In a gantry tester, this piece spans two upright columns and carries a linear module on its front. From its middle, the columns' centrelines are at x = ±302 mm; each is 60 mm wide, with T-slots for M6 nuts 15 mm either side of its centreline and a 4 mm dowel standing 4 mm out at mid-height. The module is 94 mm high, covers x = -298 to 292, and needs M5 threads at x = -198, 0 and 198, 14.5 mm above and below the middle, with 4 mm dowels at x = ±198. A press test pushes up with 100 N at a point 195 mm in front of the module's seat and up to 514 mm below the middle. We build 60 a year.

The press twists the bridge more than it bends it: 100 N x 195 mm is 19.5 N m, half to each column. I take 6061-T6 flat bar, 101.6 x 15.875 mm, saw it and square the ends to 664 mm, flush with the columns. The bar's own faces serve as seats.

Over the free 272 mm to a column, 9.8 N m twists this section by 0.84 mrad. The pressed point moves about 0.4 mm forward, with the module's own stiffness left out. A press test can bear that; fine positioning under 100 N could not.

Twelve M6 screws go into the slot nuts. Their counterbores are 8 mm deep, because the module lies over the inner rows.

At the back, one column dowel enters a 4.03 mm hole and the other a slot 6 mm long, which takes up the pitch error between the columns. The module's dowels are pressed into 3.97 mm holes.

The model, in build123d:

```python
"""Bridge plate, drawn lying on its back: the origin is the middle of the front face, the module's seat; x runs to the right, y up the columns and z to the front."""

import itertools
import math
from typing import NamedTuple
from build123d import *

RIGHT, LEFT, BACK, FRONT, UP, DOWN = (1, 0, 0), (-1, 0, 0), (0, 1, 0), (0, -1, 0), (0, 0, 1), (0, 0, -1)
BOTH = (-1, 1)
STANDING = (Align.CENTER, Align.CENTER, Align.MIN)


def grid(xs, ys, zs):
    """Every point with one of these x, y and z."""
    return list(itertools.product(*(v if isinstance(v, (tuple, list, range)) else (v,) for v in (xs, ys, zs))))


def pair(half, middle=0):
    return middle - half, middle + half


THICK = 3.04
CLEAR = {3: 3.4, 4: 4.5, 5: 5.5, 6: 6.6, 8: 9, 16: 17.5}
COUNTERBORE = {3: 6, 4: 7.5, 5: 9.5, 6: 11}
DOWEL_PRESS_D = 3.97
DOWEL_FIT_D, DOWEL_FIT_DEPTH, DOWEL_SLOT_L = 4.03, 5, 6  # of each pair of dowels, one enters a hole and the other a slot
LEAD_IN = 0.4
CAB_H = 262
CAB_Z = 498
DECK_T = 15.88
DECK_UNDER = CAB_Z + CAB_H
DECK_Z = DECK_UNDER + DECK_T
COLUMN_W, COLUMN_D, COLUMN_L, COLUMN_X, COLUMN_Y = 60, 90, 643, 302, 191
SLOT_PITCH = 30
COLUMN_TOP = DECK_Z + COLUMN_L
BRIDGE_L, BRIDGE_H, BRIDGE_T, BRIDGE_Z = 2 * COLUMN_X + COLUMN_W, 101.6, 15.875, 1368
BRIDGE_Y = COLUMN_Y - COLUMN_D / 2 - BRIDGE_T
BRIDGE_BOLTS = grid([s * x for s in BOTH for x in pair(SLOT_PITCH / 2, COLUMN_X)], (-38, 0, 38), 0)
BRIDGE_SPARES = grid(pair(COLUMN_X + SLOT_PITCH / 2), pair(19), 0)
BRIDGE_DOWELS = grid(pair(COLUMN_X), 0, -BRIDGE_T)
BRIDGE_SINK = 8
BASE_W = 94
FLOOR = 9
LID_TOP = 64
AXIS_H = 40
END_T = 10
END_BOSS = 10
LID_SCREW_Y, LID_SCREW_X = pair(18.5), 62
RAIL_Y = pair(28)
RAIL_PITCH = 25
LONG_RAIL_L = 405
BED_Z = FLOOR - 1
CARRIAGE_L = 110
CARRIAGE_W = 106
FLAG_SCREW_Z = 57
FLAG_W = 8
OVERRUN = 2
SENSOR_SCREW_X = pair(9.5)
SENSOR_Z = 14
BUFFER_T = 3.5
BUFFER_Y = 34.2
BUFFER_UP = 20
STOP_BLOCK = (12.7, 15.875, 27)
MOUNT_Y = pair(14.5)
HEAD_X = -72
Z_TOP = 1665
LINK_PITCH = 34
LINK_H = 24
LINKS_STRAIGHT = 9
LINKS_BENT = 10
LINK_TURN = 180 / LINKS_BENT
CHAIN_X, CHAIN_Y, CHAIN_Z = 238, 170, COLUMN_TOP + THICK + LINK_H / 2


def chain_pins():
    """Each pin of the chain, with the slope of the link that starts there."""
    x, z, slope, pins = CHAIN_X, CHAIN_Z, 180, []
    for turn in [0] * LINKS_STRAIGHT + [LINK_TURN] * LINKS_BENT + [0]:
        slope -= turn
        pins.append(Location((x, CHAIN_Y, z), (0, -slope, 0)))
        x, z = x + LINK_PITCH * math.cos(math.radians(slope)), z + LINK_PITCH * math.sin(math.radians(slope))
    return pins


*LINKS, CHAIN_END = chain_pins()
SHELF_Z = CHAIN_END.position.Z - LINK_H / 2
BRACKET_SCREWS = grid(pair(34), THICK, -24)


def at(point, way=UP, x=None):
    """The place at a point with z along a way."""
    return Location(Plane(origin=point, z_dir=way, x_dir=x or (BACK if way in (LEFT, RIGHT) else RIGHT)))


def wall_at(point, way):
    """The place on an upright face: z along the way, y upward."""
    return at(point, way, tuple(Vector(UP).cross(Vector(way))))


class Module(NamedTuple):
    """One ball screw module. first and drawn: the carriage's middle at the motor's end of its travel, and as drawn."""
    name: str
    length: float
    lead: float
    first: float
    travel: float
    drawn: float
    rail: float
    side: int
    mounts: tuple
    place: Location

    @property
    def end(self):
        return self.length - END_T

    @property
    def middle(self):
        return self.first + self.travel / 2

    @property
    def rail_holes(self):
        spans = self.rail // RAIL_PITCH - (self.rail % RAIL_PITCH < 15)
        return [RAIL_PITCH * (k - spans / 2) for k in range(spans + 1)]

    @property
    def rail_screws(self):
        return grid([self.middle + x for x in self.rail_holes], RAIL_Y, BED_Z)

    @property
    def mount_screws(self):
        return grid(self.mounts, MOUNT_Y, 0)

    @property
    def dowels(self):
        return grid((self.mounts[0], self.mounts[-1]), 0, 0)

    @property
    def buffers(self):
        faces = zip(pair((self.travel + CARRIAGE_L) / 2 + BUFFER_T, self.middle), (RIGHT, LEFT))
        return [self.place * at((x, y, FLOOR + BUFFER_UP), way) for x, way in faces for y in pair(BUFFER_Y)]

    @property
    def stop_blocks(self):
        """Where the travel runs right to the end plate, that carries the buffers itself."""
        ends = pair((self.travel + CARRIAGE_L + STOP_BLOCK[0]) / 2 + BUFFER_T, self.middle)
        return grid([x for x in ends if x < self.end], pair(BUFFER_Y), FLOOR)

    @property
    def sensors(self):
        return grid(pair((self.travel + FLAG_W) / 2 - OVERRUN, self.middle), self.side * BASE_W / 2, SENSOR_Z)

    @property
    def sensor_screws(self):
        return [(x + dx, y, z) for x, y, z in self.sensors for dx in SENSOR_SCREW_X]

    @property
    def lid_screws(self):
        return grid((LID_SCREW_X, self.end - END_BOSS / 2), LID_SCREW_Y, LID_TOP)

    @property
    def bracket_screws(self):
        return [(Z_TOP - SHELF_Z - z, x, FLOOR) for x, _, z in BRACKET_SCREWS if self.name == "Z"]

    @property
    def outward(self):
        return 0, self.side, 0

    @property
    def carriage(self):
        return self.place * Pos(self.drawn, 0, 0)

    @property
    def motor(self):
        return self.place * at((0, 0, AXIS_H), RIGHT, (0, 0, -self.side))

    @property
    def flag(self):
        return self.carriage * wall_at((0, self.side * CARRIAGE_W / 2, FLAG_SCREW_Z), self.outward)

    def on_axis(self, x):
        return self.place * at((x, 0, AXIS_H), RIGHT)

    def way(self, local):
        return tuple(round(v) for v in (self.place * Pos(local)).position - self.place.position)

    def seen_from(self, place, points):
        return [tuple(round(v, 3) for v in (place.inverse() * self.place * Pos(p)).position) for p in points]


X_MOTOR = -298
XY_TRAVEL = 308
X_AXIS = Module("X", 590, 10, 146, XY_TRAVEL, HEAD_X - X_MOTOR, LONG_RAIL_L, 1, (100, 298, 496), at((X_MOTOR, BRIDGE_Y, BRIDGE_Z), FRONT, RIGHT))
BRIDGE = wall_at((0, BRIDGE_Y, BRIDGE_Z), FRONT)


def bosses(points, way, d, length, mode=Mode.ADD):
    if points:
        with Locations(*[at(p, way) for p in points]):
            Cylinder(d / 2, length, align=STANDING, mode=mode)


def holes(points, way, d, depth):
    bosses(points, way, d, depth, Mode.SUBTRACT)


def counterbored(points, way, size, through, sink):
    holes(points, way, CLEAR[size], through)
    holes(points, way, COUNTERBORE[size], sink)


def countersunk(points, way, hole, d):
    with Locations(*[at(p, way) for p in points]):
        Cone(d / 2, hole / 2, (d - hole) / 2, align=STANDING, mode=Mode.SUBTRACT)


def blind_holes(points, way, d, depth):
    """Holes that end in the drill's point."""
    holes(points, way, d, depth)
    with Locations(*[at(p, way) * Pos(0, 0, depth) for p in points]):
        Cone(d / 2, 0, 0.3 * d, align=STANDING, mode=Mode.SUBTRACT)


def slot_outline(middle, along, way, length, more=0):
    """A slot for a dowel, in the face that is entered along a way."""
    with BuildSketch(Plane(middle, along, way)) as sketch:
        SlotOverall(length + 2 * more, DOWEL_FIT_D + 2 * more)
    return sketch.sketch


def dowel_slot(middle, along, way, length):
    extrude(slot_outline(middle, along, way, length), DOWEL_FIT_DEPTH, mode=Mode.SUBTRACT)
    extrude(slot_outline(middle, along, way, length, LEAD_IN), LEAD_IN, taper=45, mode=Mode.SUBTRACT)


def locating_holes(points, way):
    """For a pair of dowels: a reamed hole, and a slot that points at it and takes up the error of their pitch."""
    hole, slot = points
    blind_holes([hole], way, DOWEL_FIT_D, DOWEL_FIT_DEPTH)
    countersunk([hole], way, DOWEL_FIT_D, DOWEL_FIT_D + 2 * LEAD_IN)
    dowel_slot(slot, Vector(slot) - Vector(hole), way, DOWEL_SLOT_L)


def circles(points, d):
    """Holes in the sketch that is open."""
    with Locations(*[p[:2] for p in points]):
        Circle(d / 2, mode=Mode.SUBTRACT)


with BuildPart() as part:
    with BuildSketch():
        Rectangle(BRIDGE_L, BRIDGE_H)
        circles([*X_AXIS.seen_from(BRIDGE, X_AXIS.mount_screws), *BRIDGE_SPARES], 5)
        circles(X_AXIS.seen_from(BRIDGE, X_AXIS.dowels), DOWEL_PRESS_D)
    extrude(amount=-BRIDGE_T)
    counterbored(BRIDGE_BOLTS, DOWN, 6, BRIDGE_T, BRIDGE_SINK)
    locating_holes(BRIDGE_DOWELS, UP)

result = part.part
```
